- Plug end of a mains timer relay, 100,000 a year. It closes the case and carries 11 pins.
- Heights count forward from its rear face.
- Socket: takes an 8 x 15 mm centre post with a key 2.2 mm wide, reaching 5.2 mm from the axis, at the bottom between two pins.
- Pins: evenly on a 19.05 mm circle, 10 mm long, 2.36 mm thick. Each has a 3.3 x 0.5 mm collar and, 2.4 mm ahead of it, a 3.1 mm flare. Surface path between pins: about 3 mm. Their tips are dip-soldered in place.
- Case: 42.4 mm square bore. Latch slots left and right, 10.6 mm wide, centred 6.7 mm above and below the axis, at 2.6 to 5.0 mm. Open hook slots top and bottom, at 1.8 to 5.0 mm. Ribs end at 7.2 mm.
- Circuit board: 41.2 x 1.6 mm, centred 15.3 mm above the axis, rear edge at 2.6 mm.
- 5 A, 250 VAC, 55 C ambient.

Solder heat travels up the pins into this part, and mains lies all round it. Hence flame-retardant PBT with 30% glass, injection moulded.

Neighbouring pins stand 19.05 x sin(180/11) = 5.37 mm apart. With collars on the surface only 2.1 mm would remain between them. Seats 3.4 mm wide and 1 mm deep sink them by 0.5 mm, so the path is 5.37 - 3.4 + 2 x 0.5 = 3.0 mm. Inside, 1.6 mm high ribs stand between the flares, which are otherwise 2.3 mm apart.

A raised ring thickens the 2.2 mm floor to 3.4 mm at the pins: 1 mm of seat and 2.4 mm of grip.

The post is hollow, with a wall of about 1.5 mm like the sides, to avoid sinks. Its key is 14 mm long, so it finds the keyway before the 10 mm pins enter.

The 42.1 mm square rim rises to 7 mm and closes the hook slots from inside. Four barbs reach 0.45 mm past the case's bore and latch in its slots. Two 1.9 mm notches hold the board's edges.

The model, in CadQuery:

```python
"""Base, with y up and z forward. The rear face, from which heights count, lies at z = -70.5."""

import math

import cadquery as cq

DRAFT = 0.5
PLAY = 0.1  # a side, between moulded pieces


def polar(radius, angle):
    return radius * math.cos(math.radians(angle)), radius * math.sin(math.radians(angle))


def level(z):
    return cq.Workplane("XY", origin=(0, 0, z))


BEZEL = 48
CORNER_R = 0.9
REAR_Z = -70.5
SLOT_Z = -65.5
LATCH_AT = 6.7
LATCH_W = 10.6
LATCH_L = 2.4
GUIDE_GAP = 1.9
BOARD_T = 1.6
POWER_Y = 14.5
POWER_REAR_Z = -67.9
PINS = 11
PIN_CIRCLE = 19.05
POST_D = 8
POST_L = 15
KEY_W = 2.2
KEY_R = 5.2
PIN_HOLE = 2.3
PIN_COLLAR_D = 3.3
PIN_SEAT = 1
PIN_GRIP = 2.4
BASE, BASE_FLOOR, BASE_WALL, BASE_RIM_Z, BASE_BARB = 42.1, 2.2, 1.5, -63.5, 0.6
BARB_Z, PIN_RING_W, BARRIER, BARRIER_H = SLOT_Z - LATCH_L, 5.4, (5, 1), 1.6
PIN_PLACES = [polar(PIN_CIRCLE / 2, (k + 0.5) * 360 / PINS - 90) for k in range(PINS)]

floor_z, ring_z = REAR_Z + BASE_FLOOR, REAR_Z + PIN_SEAT + PIN_GRIP

outline = cq.Sketch().rect(BASE, BASE).vertices().fillet(CORNER_R).reset()
base = level(BARB_Z).placeSketch(outline).extrude(BASE_RIM_Z - BARB_Z, taper=DRAFT)
base = base.union(level(REAR_Z).placeSketch(outline).extrude(BARB_Z - REAR_Z))

inside = BASE - 2 * BASE_WALL
cavity = cq.Sketch().rect(inside, inside).vertices().fillet(CORNER_R).reset()
base = base.cut(level(floor_z).placeSketch(cavity).extrude(BASE_RIM_Z - floor_z, taper=-DRAFT))

for along in (-LATCH_AT, LATCH_AT):
    barb = (
        cq.Workplane("XZ", origin=(BASE / 2, along, BARB_Z))
        .polyline([(-0.2, 0), (BASE_BARB, 0), (BASE_BARB, 0.5), (-0.2, LATCH_L)])
        .close()
        .extrude(LATCH_W / 2 - 2 * PLAY, both=True)
    )
    base = base.union(barb).union(barb.mirror("YZ"))

# the ring that grips the pins
base = base.union(
    level(floor_z)
    .circle((PIN_CIRCLE + PIN_RING_W) / 2)
    .circle((PIN_CIRCLE - PIN_RING_W) / 2)
    .extrude(ring_z - floor_z)
)
# creepage ribs
base = base.union(
    level(ring_z).polarArray(PIN_CIRCLE / 2, -90, 360, PINS).rect(*BARRIER).extrude(BARRIER_H)
)

base = base.cut(
    cq.Workplane("XY", origin=(0, POWER_Y + BOARD_T / 2, POWER_REAR_Z))
    .box(BEZEL, GUIDE_GAP, BASE_RIM_Z - POWER_REAR_Z, centered=(True, True, False))
)

base = base.union(level(REAR_Z).circle(POST_D / 2).extrude(-POST_L, taper=DRAFT))
base = base.faces("<Z").edges().chamfer(0.6)
base = base.union(
    level(REAR_Z).center(0, -KEY_R / 2).rect(KEY_W, KEY_R).extrude(1 - POST_L, taper=DRAFT)
)
base = base.cut(level(floor_z).circle(POST_D / 2 - BASE_WALL).extrude(-POST_L, taper=DRAFT))

pins = level(REAR_Z).pushPoints(PIN_PLACES)
base = base.cut(pins.circle(PIN_HOLE / 2).extrude(PIN_SEAT + PIN_GRIP, combine=False))
base = base.cut(
    level(REAR_Z).pushPoints(PIN_PLACES).circle((PIN_COLLAR_D + PLAY) / 2).extrude(PIN_SEAT)
)

result = base
```
